The bending hand of a welding robot, 300 a year, has its origin where the bend axis (y) meets the twist axis (z, tool downward). On the left the bend reducer drives it at y 40: 64 mm spigot, six M5 on a 32 mm circle, 57 N·m peak. On the right a trunnion closes it at y −46: 76 mm pilot, four M4 on 90 mm. Below, the twist reducer seats at z −66: 78 mm body, 96 mm flange, six M4 on 87 mm. Two mitre gears, 74 mm over their teeth, run in fluid grease on the y and z axes between them. An 18 mm torch cable comes down the z axis from outside, into a 28 mm steel sleeve that turns with the tool. A 28 x 35 x 4 mm seal runs on this sleeve above the gears. Over the seal, in the same seat, lies a fixed plastic rim that guides the cable: its flange is 1.5 mm thick, and its neck 32 mm wide. The forearm's inner faces are at y ±56, with a left hub reaching in to y 44.5 within 55 mm of the axis.

Aluminium keeps the hand light, and one sand casting with a cored room holds the grease without joints between the gears. The gear room is bored 76 mm along both axes, 1 mm clear of the teeth. Above it two cheeks stand at least 45 mm apart, which gives the 18 mm cable room to swing in as the hand bends. The left cheek ends at y 42, 2.5 mm from the forearm's hub. The six M5 screws to the bend reducer hold 57 / (6 × 0.016) = 590 N each by friction. They go in from the right, through the trunnion's opening and a 43 mm hole that just passes their heads. A bought cap in a 47 mm seat then closes that hole against the grease. Reducer and trunnion sit in H7 bores, since the gears' mesh depends on them. Grease plugs face front and back, on opposite sides of the gears.

CAD program (build123d, mm):

```python
"""Wrist housing."""

import math
from collections import namedtuple
from dataclasses import dataclass
from functools import cache
from build123d import *

def polar(r, angle, at=(0, 0)):
    return at[0] + r * math.cos(math.radians(angle)), at[1] + r * math.sin(math.radians(angle))


def ring(circle, count, start=0, at=(0, 0)):
    """Places on a bolt circle."""
    return [polar(circle / 2, start + 360 * k / count, at) for k in range(count)]


def rounded(u0, u1, v0, v1, r):
    """A rectangle as the four circles in its corners. Outlines are lists of circles (u, v, r); a negative r is a hollow."""
    return [(u1 - r, v1 - r, r), (u0 + r, v1 - r, r), (u0 + r, v0 + r, r), (u1 - r, v0 + r, r)]


CENTRE = (0, 0)
HERE = Location()
DRAFT = 1.5
SLOPE = math.tan(math.radians(DRAFT))
STOCK = 2.5  # on cast faces that are machined
PRINT = 30  # length of a core's print
LEAD = 0.6  # lead-in of seats and spigots
PITCH = {3: 0.5, 4: 0.7, 5: 0.8, 6: 1, 8: 1.25, 10: 1.5}
CLEAR = {3: 3.4, 4: 4.5, 5: 5.5, 6: 6.6, 8: 9, 10: 11}
SINK = {3: 6.5, 4: 8, 5: 10, 6: 11, 8: 15, 10: 18}
O_STEP = 2.6
O_DEEP = 1.5
PLUG, PLUG_PITCH, PLUG_L, PLUG_COLLAR = 10, 1, 8, 14  # DIN 908 M10x1
MARK_W, MARK_DEEP = 2, 1.2  # a line on either side of each joint: they meet at its zero
Reducer = namedtuple("Reducer", "flange body length flange_at flange_t circle count screw output out_circle out_count out_screw")  # lengths from the output face
RV2 = Reducer(183, 151, 64, 20, 18, 168, 16, 8, 138, 100, 12, 10)
SW5 = Reducer(96, 78, 27, 16, 6, 87, 8, 4, 64, 32, 6, 5)
SW6 = Reducer(96, 78, 27, 16, 6, 87, 6, 4, 64, 50, 8, 4)


def case_holes(unit, at=CENTRE):
    return ring(unit.circle, unit.count, 0 if unit is SW6 else 180 / unit.count, at)


def output_holes(unit, at=CENTRE):
    return ring(unit.out_circle, unit.out_count, 180 / unit.out_count if unit is RV2 else 0, at)


POT_R, POT_HALF, POT_TOP, POT_BOTTOM = 74, 54, -62, -97  # the J6 housing
GEAR_CASE_R, GEAR_CASE_TOP, GEAR_ROOM, GEAR_WALL = 47, -20.5, 76, 27
NEAR_CHEEK, FAR_CHEEK = (-46, -21), (26, 42)
J5_FACE, J6_FACE, J5_SCREW_Y = 40, -88, 30  # outputs of the reducers
J6_SEAT = J6_FACE + SW6.flange_at + SW6.flange_t
END_CAP, CAP_SHOULDER, J6_SEAL = (47, 4), 43, (28, 35, 4)  # the grease presses cap and seal against their shoulders
RIM_NECK = 32
RIM_FLANGE_T = 1.5
WRIST_PLUG, WRIST_PLUG_X = (0, -48), 64  # inlet in front, outlet behind
TRUNNION_SCREWS = ring(90, 4, 45)


def outline(circles, inset=0):
    """A closed wire drawn counter-clockwise round circles, like a belt."""
    discs = [(Vector(u, v), r - inset) for u, v, r in circles]
    if len(discs) == 1:
        return Pos(discs[0][0]) * Wire.make_circle(discs[0][1])
    runs = []
    for (a, ra), (b, rb) in zip(discs, discs[1:] + discs[:1]):
        way = b - a
        angle = math.atan2(way.Y, way.X) - math.acos((ra - rb) / way.length)
        out = Vector(math.cos(angle), math.sin(angle))
        runs.append((a + out * ra, b + out * rb))
    edges = []
    for (start, end), (after, _) in zip(runs, runs[1:] + runs[:1]):
        edges += [Edge.make_line(start, end), Edge.make_tangent_arc(end, end - start, after)]
    return Wire(edges)


def across(axis, level):
    """The sketch plane across an axis: x and y across Z, x and z across Y, y and z across X."""
    return {"X": Plane.YZ.offset(level), "Y": Plane.XZ.offset(-level), "Z": Plane.XY.offset(level)}[axis]


def prism(circles, axis, low, high, inset=0):
    """An outline extruded straight along an axis."""
    return Solid.extrude(across(axis, low) * Face(outline(circles, inset)), Vector(*[(high - low) * (axis == a) for a in "XYZ"]))


def drafted(circles, axis, low, mid, high, blend=(0, 0), inset=0, slope=SLOPE):
    """An outline that is widest at the parting, mid, and narrows toward low and high, whose edges are rounded."""
    levels = sorted({low, min(max(mid, low), high), high})
    solid = Solid.make_loft([across(axis, v) * outline(circles, inset + abs(v - mid) * slope) for v in levels], ruled=True)
    for level, radius in zip((low, high), blend):
        if radius:
            solid = solid.fillet(radius, solid.edges().filter_by_position(getattr(Axis, axis), level - 0.01, level + 0.01).filter_by(across(axis, level)))
    return solid


def blended(body, radius, *others):
    """A body with others joined to it, and a fillet where each meets it."""
    for other in others:
        joined = (body + other).solid()
        body = joined.fillet(radius, new_edges(body, other, combined=joined))
    return body


def spot(side, at, level):
    """The place at two coordinates and a level, with its z toward that side ("+Z", "-Y" ...)."""
    plane = across(side[1], level)
    way = Vector(*[int(side[0] + "1") * (side[1] == a) for a in "XYZ"])
    return Location(Plane(plane.from_local_coords((*at, 0)), x_dir=plane.x_dir, z_dir=way))


def turned(steps, axis="Z", at=(0, 0)):
    """A solid of revolution from its half section (diameter, level)."""
    section = Face(Wire.make_polygon([(d / 2, 0, level) for d, level in steps]))
    return spot("+" + axis, at, 0) * Solid.revolve(section, 360, Axis.Z)


def shaft(steps, axis="Z", at=(0, 0)):
    """The same, solid to the axis."""
    return turned([(0, steps[0][1]), *steps, (0, steps[-1][1])], axis, at)


def deeper(side, level, depth):
    return level - depth if side[0] == "+" else level + depth


@dataclass
class Bore:
    """A round seat, recess or spot face, opened from the cored diameter; a fit is H7 and has a lead-in."""

    name: str
    places: list
    d: float
    top: float
    floor: float
    cored: float = 0
    fit: bool = False

    def room(self, side):
        mouth = [(self.d + 2 * LEAD + 1, 0.5), (self.d, -LEAD)] if self.fit else [(self.d, 0.5)]
        return [spot(side, at, self.top) * shaft([*mouth, (self.d, -abs(self.top - self.floor))]) for at in self.places]


@dataclass
class Mark:
    """An engraved line on a ray from a joint's axis, between two radii."""

    name: str
    at: tuple
    angle: float
    radii: tuple
    top: float

    def __post_init__(self):
        self.places = [polar(r, self.angle, self.at) for r in self.radii]

    def room(self, side):
        return [prism([(*at, MARK_W / 2) for at in self.places], side[1], *sorted((deeper(side, self.top, -1), deeper(side, self.top, MARK_DEEP))))]


@dataclass
class Drill:
    """Drilled holes; blind ones end in the drill's point."""

    name: str
    places: list
    d: float
    top: float
    floor: float
    blind: bool = False
    ream: bool = False

    def room(self, side):
        deep = abs(self.top - self.floor)
        end = [(self.d, -deep), (self.d - 0.2, -deep), (self.d - 0.2, -deep - 1), (0, -deep - 1 - 0.18 * self.d)] if self.blind else [(self.d, -deep - 0.5), (0, -deep - 0.5)]
        return [spot(side, at, self.top) * turned([(0, 0.5), (self.d, 0.5), *end]) for at in self.places]


@dataclass
class Tap:
    """Tapped holes, drilled three pitches further, or on to a passage's end; through ones are as deep as their wall."""

    name: str
    places: list
    size: float
    top: float
    deep: float
    pitch: float = 0
    passage: float = 0
    through: bool = False

    def __post_init__(self):
        self.pitch = self.pitch or PITCH[self.size]
        self.core = round(self.size - self.pitch + 0.01, 1)
        self.drilled = self.passage or round(self.deep + (5 if self.through else 3) * self.pitch, 1)

    def room(self, side):
        hole = turned([(0, 0.5), (self.size, 0.5), (self.size, -self.deep), (self.core, -self.deep), (self.core, -self.drilled), (0, -self.drilled - 0.18 * self.core)])
        return [spot(side, at, self.top) * hole for at in self.places]


def machine(cuts, frame=HERE):
    """Takes the features of each side from the part that is being built."""
    for side, features in cuts.items():
        add([frame * solid for feature in features for solid in feature.room(side)], mode=Mode.SUBTRACT)


def grease_ports(name, side, places, level, passage):
    return [Bore(f"{name} plug faces", places, PLUG_COLLAR + 4, deeper(side, level, -4), level), Tap(f"{name} plugs", places, PLUG, level, PLUG_L + 2, PLUG_PITCH, passage)]


@cache
def wrist_skin():
    with BuildPart() as wrist:
        pot = prism([(0, 0, POT_R)], "Z", -110, -50) & drafted(rounded(-POT_HALF, POT_HALF, POT_BOTTOM - 4, POT_TOP + 1, 6), "X", -80, 0, 80)
        case = shaft([(2 * GEAR_CASE_R + 30, -70), (2 * GEAR_CASE_R + 4, -40), (2 * GEAR_CASE_R - 18, -16)]) & drafted(rounded(-44, 43, -80, GEAR_CASE_TOP + 1, 4), "X", -70, 0, 70)
        boss = drafted([(*WRIST_PLUG, 13), (0, -64, 17)], "X", -WRIST_PLUG_X - 2, 0, WRIST_PLUG_X + 2, blend=(3, 3))  # for the grease plugs
        add(blended(pot.solid(), 4, case.solid(), boss))
        for r, y0, y1 in ((53, NEAR_CHEEK[0] - 3.5, NEAR_CHEEK[1] + 1), (51, FAR_CHEEK[0] - 1, FAR_CHEEK[1] + 3.5)):
            add(prism([(0, 0, r), (9 - r, -66, 6), (r - 9, -66, 6)], "Y", y0 - 5, y1 + 5) & drafted(rounded(y0, y1, -90, 90, 4), "X", -70, 0, 70))
    return wrist.part


@cache
def wrist_room():
    """The cored bores of J6 and of its mitre gears."""
    with BuildPart() as room:
        add(shaft([(SW6.flange - 4, POT_BOTTOM - 4 - PRINT), (SW6.flange - 4, J6_SEAT - STOCK), (GEAR_ROOM - 6, J6_SEAT - STOCK), (GEAR_ROOM - 6, -GEAR_WALL - STOCK)]))
        add(shaft([(GEAR_ROOM - 6, NEAR_CHEEK[0] - 4 - PRINT), (GEAR_ROOM - 6, -GEAR_WALL - STOCK)], "Y"))
    return room.part


RIM_AT = J6_SEAL[2] - GEAR_WALL
WRIST_CUTS = {
    "-Z": [Bore("underside", [CENTRE], 2 * POT_R + 6, POT_BOTTOM - 4, POT_BOTTOM, SW6.flange - 4),
           Bore("recess for the J6 reducer", [CENTRE], SW6.flange + 2, POT_BOTTOM, J6_SEAT - STOCK, SW6.flange - 4),
           Bore("J6 reducer seat", [CENTRE], SW6.flange + 2, J6_SEAT - STOCK, J6_SEAT, GEAR_ROOM - 6),
           Bore("gear room", [CENTRE], GEAR_ROOM, J6_SEAT, -GEAR_WALL - STOCK, GEAR_ROOM - 6),
           Bore("roof of the gear room", [CENTRE], GEAR_ROOM, -GEAR_WALL - STOCK, -GEAR_WALL),
           Bore("J6 reducer pilot", [CENTRE], SW6.body, J6_SEAT, J6_FACE + SW6.length + 1, GEAR_ROOM, fit=True),
           Bore("seal seat", [CENTRE], J6_SEAL[1], -GEAR_WALL, RIM_AT + RIM_FLANGE_T, fit=True),
           Bore("neck of the cable rim", [CENTRE], RIM_NECK + 0.2, RIM_AT + RIM_FLANGE_T, GEAR_CASE_TOP + 2),
           Mark("zero of J6", CENTRE, 0, (SW6.flange / 2, POT_R + 2), POT_BOTTOM),
           Tap("J6 reducer screws", case_holes(SW6), SW6.screw, J6_SEAT, 8)],
    "-Y": [Bore("trunnion face", [CENTRE], 112, NEAR_CHEEK[0] - 3.5, NEAR_CHEEK[0], GEAR_ROOM - 6),
           Bore("O-ring step", [CENTRE], GEAR_ROOM + 2 * O_STEP, NEAR_CHEEK[0], NEAR_CHEEK[0] + O_DEEP, GEAR_ROOM - 6),
           Bore("trunnion pilot", [CENTRE], GEAR_ROOM, NEAR_CHEEK[0] + O_DEEP, -GEAR_WALL - STOCK, GEAR_ROOM - 6, fit=True),
           Bore("floor of the gear room", [CENTRE], GEAR_ROOM - 1, -GEAR_WALL - STOCK, -GEAR_WALL),
           Bore("end cap seat", [CENTRE], END_CAP[0], -GEAR_WALL, END_CAP[1] - GEAR_WALL, fit=True),
           Bore("way to the J5 screws", [CENTRE], CAP_SHOULDER, END_CAP[1] - GEAR_WALL, NEAR_CHEEK[1] + 2),
           Bore("J5 screw pockets", output_holes(SW5), SINK[SW5.out_screw], FAR_CHEEK[0] - 2, J5_SCREW_Y),
           Tap("trunnion screws", TRUNNION_SCREWS, 4, NEAR_CHEEK[0], 9)],
    "+Y": [Bore("face toward the prong", [CENTRE], 114, FAR_CHEEK[1] + 3.5, FAR_CHEEK[1]),
           Bore("J5 seat", [CENTRE], SW5.output, FAR_CHEEK[1], J5_FACE, fit=True),
           Mark("zero of J5", CENTRE, 90, (42, 54), FAR_CHEEK[1]),
           Drill("J5 screws", output_holes(SW5), CLEAR[SW5.out_screw], J5_FACE, J5_SCREW_Y)],
    "+X": grease_ports("inlet", "+X", [WRIST_PLUG], WRIST_PLUG_X, 29),
    "-X": grease_ports("outlet", "-X", [WRIST_PLUG], -WRIST_PLUG_X, 29),
}

with BuildPart() as wrist:
    add(wrist_skin())
    add(wrist_room(), mode=Mode.SUBTRACT)
    machine(WRIST_CUTS)

result = wrist.part
```
